This lid closes the cast case of a drone's motor controller and must also press the circuit board inside against its cooling pad. The case mouth, our datum, is 104 × 52 mm outside and 99.6 × 47.6 mm inside; 19.6 mm below it lies the cooled floor with two M3 threads 34 mm either side of the middle, on which a 1.5 mm soft pad must be squeezed to 1.1 mm by the 1.6 mm board, while a second board with capacitors, 56 × 43 mm, lies 0.3 mm inside the mouth and needs support against vibration. One end wall is notched 42 mm wide for a plug header that ends flush with the mouth, the other 24 mm wide for a lamp, whose lens is glued over the notch and the lid's edge. Two 15 mm pillars join the boards; their pins are soldered through the capacitor board 24 mm from the middle, toward the header. An arm tube passes 2.5 mm outside the mouth, spray must stay out, and 240,000 are made a year.

Only 2.5 mm is free outside the mouth, so the lid is a flat 2 mm plate and no screw head may stand on it. The two screws go down wells instead.

Each well reaches 16.9 mm into the case, exactly the floor depth less 1.1 mm of squeezed pad and 1.6 mm of board. Its end presses the board home, and the same M3 × 8 screw that closes the lid clamps the pad. Below the 2 mm well floor and the board, 4.4 mm of the screw is left for the thread.

The plate alone can't stop the wells at that depth. 100 N on a screw bends it by about 0.5 mm, more than the pad's whole squeeze of 0.4 mm, and an M3 screw at 0.5 N·m pulls some 800 N, which would crush the pad and bend the board. So the wells count on a hard stop under the board, which the case as drawn doesn't have. Before the lid is made it must get one: the case's designer is asked for a boss 1.1 mm high and 6.4 mm across round each thread, tapped from its top, the pad's for 7 mm holes, and the board's for no copper where it rests. The screw's pull then runs through well floor, board and boss, and the pad bears only the pressure of its own squeeze.

Glass-filled nylon keeps that pressure when warm better than an unfilled plastic, and insulates. Moulding gives wells and plate in one shot, with walls of about 1.5 mm.

Two thin lips, 2.5 mm high, centre the lid across the mouth's width. A 0.3 mm raised bed backs the capacitor board, which is set on it in the same silicone that seals the rim. The screws are bedded in it too, because the wells stand open to the spray and their 3.4 mm holes lead inside.

The model, in CadQuery:

```python
"""Controller lid; z = 0 on the case's mouth, z runs into the case. Its two wells press the board onto the thermal pad"""

import cadquery as cq

DRAFT = 1
SIDES = (1, -1)
CLEARANCE = {3: 3.4, 4: 4.5, 5: 5.5, 6: 6.4, 8: 8.2}


def oblong(w, h, r):
    return cq.Sketch().rect(w, h).vertices().fillet(r)


ESC_LONG = 104
ESC_HIGH = 52
ESC_FLOOR = 19.6
ESC_SCREW = 34
BOARD = 1.6
PAD_GAP = 1.1  # the squeezed pad; the case still needs bosses of this height round its threads, to stop the board
ESC_BOARD_Z = ESC_FLOOR - PAD_GAP
ESC_PARTS_Z = ESC_BOARD_Z - BOARD
PILLAR_HIGH = 15
BANK_Z = ESC_PARTS_Z - PILLAR_HIGH - BOARD

screws = [(s * ESC_SCREW, 0) for s in SIDES]

plate = (
    cq.Workplane("XY")
    .placeSketch(oblong(ESC_LONG, ESC_HIGH, 4))
    .extrude(2, taper=DRAFT)
    .mirror("XY")
)
posts = cq.Workplane("XY").pushPoints(screws).circle(10 / 2).extrude(ESC_PARTS_Z, taper=DRAFT)
wells = (
    cq.Workplane("XY", origin=(0, 0, -2))
    .pushPoints(screws)
    .circle(7 / 2)
    .extrude(ESC_PARTS_Z, taper=DRAFT)
)
holes = cq.Workplane("XY").pushPoints(screws).circle(CLEARANCE[3] / 2).extrude(20)
ribs = (
    cq.Workplane("XY")
    .pushPoints([(0, s * 22.8) for s in SIDES])
    .rect(88, 1.4)
    .extrude(2.5, taper=DRAFT)
)
bank = (
    cq.Workplane("XY", origin=(-4, 0, 0))
    .placeSketch(oblong(44, 40, 2))
    .extrude(BANK_Z, taper=DRAFT)
)

result = plate.union(posts).cut(wells).cut(holes).union(ribs).union(bank)
```
